The removable fuse holder of an oil-filled transformer must close its 23 mm bore against gas and mineral oil at 0.07 N/mm² when it is latched, and slide out when a worker releases it. The seal sits on an 8 mm stem between a washer on the bore's mouth and a 22.6 mm collar, whose face lies 20 mm below the mouth when released and 18 mm when latched; the top 2 mm of the bore flare to 25 mm. We need 1,200 a year, for hot oil and outdoor cold.

Latching shortens the seal's space by 2 mm, and rubber that is shortened swells sideways. That gives a seal that tightens with the latch and eases when it opens. Nitrile rubber stands the oil, and the ring is moulded in one piece.

Free, it is 20 mm long, so the latch squeezes it by a tenth. Most of it is 18.5 mm across and clears the bore. Only a band in the middle, 24.5 mm across and 3 mm wide with sloping flanks, touches the wall. It is 1.5 mm larger than the bore even before the latch closes, yet smaller than the 25 mm flare that leads it in.

Rubber changes shape but hardly loses volume, so it needs somewhere to go. Latched, the seal fills about 85% of the space between stem, bore, washer and collar; a full plug would block the latch. Its 7.6 mm hole grips the 8 mm stem and closes that path too.

The part in build123d (millimetres):

```python
"""Holder seal. The latched cam shortens it by a tenth, so that its band swells against the bore; it then fills about 85% of its room.
z = 0 is its end under the washer, at the bore's mouth; z runs down into the bore."""

from build123d import *

M8 = (8, 1.25)
CAM_LIFT = 2
SEAL_L = 18
SEAL_D, SEAL_BAND_D, SEAL_BAND_W = 18.5, 24.5, 3


def half_section(*points):
    """A turned piece's outline as (radius, z)."""
    with BuildSketch(Plane.XZ) as section:
        Polygon(*points, align=None)
    return section.sketch


bore, r, band, middle = (M8[0] - 0.4) / 2, SEAL_D / 2, SEAL_BAND_D / 2, SEAL_L / 2
with BuildPart() as seal:  # drawn at its free size, 20 long
    revolve(half_section((bore, 0), (r, 0), (r, middle - SEAL_BAND_W), (band, middle), (band, middle + SEAL_BAND_W), (r, middle + 2 * SEAL_BAND_W),
                         (r, SEAL_L + CAM_LIFT), (bore, SEAL_L + CAM_LIFT)), Axis.Z)

result = seal.part
```
